- It lines the well of an 80 kg current profiler in a flooded buoy. It keeps the aluminium case from touching stainless and painted metal, and steadies it against knocks.
- The case is a plain cylinder, 170 mm across, lowered in from above.
- Heights count from the seat at the well's bottom. There the part stands in a PVC socket with a 180.1 mm bore, 25 mm deep, and must not come out.
- A collar with a 180.2 mm bore, bonded into the foam, holds it from 370 to 400 mm.
- The hull's skin lies above; at the sleeve's sides its underside is about 418 mm up.
- Sideways load from a 3 g knock: 80 x 3 x 9.81 = 2.4 kN.
- Sea water on both sides. Ten a year.

PVC pipe does the whole job. It insulates, lives in sea water and can be solvent-cemented. Pipe of 180 mm doesn't fit as it comes. It may measure 180.6 mm outside, too much for socket and collar, and a nominal wall of 4.4 mm may reach 5.1 mm: 180 - 2 x 5.1 = 169.8 mm, too tight for the case. So the sleeve is machined from 200 mm pipe with an 18.2 mm wall, to 180 mm outside (+0/-0.1 mm) and a 4.5 mm wall.

Its bore is 171 mm, so the case slides in with 0.5 mm all round. That small gap matters: in a knock the case soon rests against the wall, and the collar takes the load there into the foam. A thinner wall would let the case swing further before it met anything.

The length is 415 mm. The pipe stands 15 mm above the collar, so the whole bond is backed, and ends about 3 mm under the skin. Metal therefore faces the case's side only at the skin's own opening.

The pipe is sawn to length, bored while its wall is still thick, then turned outside on a plug that keeps it round. There are no holes: case and socket are bolted through the bottom.

The model, in CadQuery:

```python
"""Profiler sleeve."""

import cadquery as cq

SLEEVE_D, SLEEVE_WALL, SLEEVE_TOP = 180, 4.5, 355  # insulating sleeve
SOCKET_FLOOR = 20
KEEL = 100
KEEL_Z = -130
KEEL_TOP = KEEL_Z + KEEL / 2

PROFILER_Z = KEEL_TOP + SOCKET_FLOOR

result = (
    cq.Workplane("XY")
    .circle(SLEEVE_D / 2)
    .circle(SLEEVE_D / 2 - SLEEVE_WALL)
    .extrude(SLEEVE_TOP - PROFILER_Z)
)
```
